In a grease-filled gear chamber a pinion is keyed to a motor shaft. Grease can creep along the keyway and into the motor. One part has to hold the pinion on the shaft and shut that path.

- Pinion end: a recess 44.4 mm across and 14.5 mm deep. Its floor is open for the 35 mm shaft and for a 10 mm keyway that reaches 20.8 mm from the axis.
- The shaft ends 0.5 mm below that floor and has an M10 thread in its middle.
- A bonded seal, 16 mm outside and 1.5 mm thick, goes under the screw's head.
- The teeth are straight and make no thrust; the shaft turns at up to 2,000 rpm.
- The pinion must still come off for service.
- Quantity: 200 a year.

The keyway ends inside the recess, so a ring seal against the recess's wall closes it all round. I turn a plain C45 disc of 44.2 mm, which drops in with 0.2 mm of play, and cut a groove in its rim for a 42 × 1.5 mm O-ring.

The groove's floor is 42 mm across. That leaves 1.2 mm for the 1.5 mm cord, a squeeze of 20%. The groove is 2 mm wide, and the 5 mm disc keeps 1.5 mm of steel on either side of it.

The disc bears on the recess's floor and not on the shaft, which ends 0.5 mm lower, so the screw pulls the pinion home. Its 11 mm hole is well covered by the 16 mm bonded seal, which closes the way along the thread. Both rims have a 0.3 mm chamfer. All of it is lathe work from bar.

The disc is too thin for the screw's full pull. It bridges the 35 mm opening, and the usual 80 N m on a class 12.9 M10 would pull some 40 kN and bend it down onto the shaft. So I limit the screw to 10 N m, with thread locker. That pulls 5 kN and puts about 280 MPa beside the disc's hole, where C45 yields above 300. With no thrust to hold, 5 kN is enough. The torque and the thread locker stand in the program below as a note for the drawing.

The part in CadQuery (millimetres):

```python
"""Waist pinion washer."""

import cadquery as cq

CLEAR = {3: 3.4, 4: 4.5, 5: 5.5, 6: 6.6, 8: 9, 10: 11, 12: 13.5, 16: 17.5, 24: 26}
WASHER_GROOVE = (1.2, 2)  # the O-ring on a pinion's washer, which shuts the keyway; from its groove's floor to the recess's wall, and the groove's width

end_screw = 10
d, t = 44.4, 5  # the bore that it seals, and its thickness

bore = CLEAR[end_screw] / 2
r, root = d / 2 - 0.1, d / 2 - WASHER_GROOVE[0]
low, high = (t - WASHER_GROOVE[1]) / 2, (t + WASHER_GROOVE[1]) / 2

ring_groove = [(r, low), (root, low), (root, high), (r, high)]
profile = [(bore, 0), (r - 0.3, 0), (r, 0.3), *ring_groove, (r, t - 0.3), (r - 0.3, t), (bore, t)]

# Note for the drawing: set the M10 screw to 10 N m, with thread locker; the usual 80 N m would bend the disc onto the shaft
result = cq.Workplane("XZ").polyline(profile).close().revolve(360, (0, 0, 0), (0, 1, 0))
```
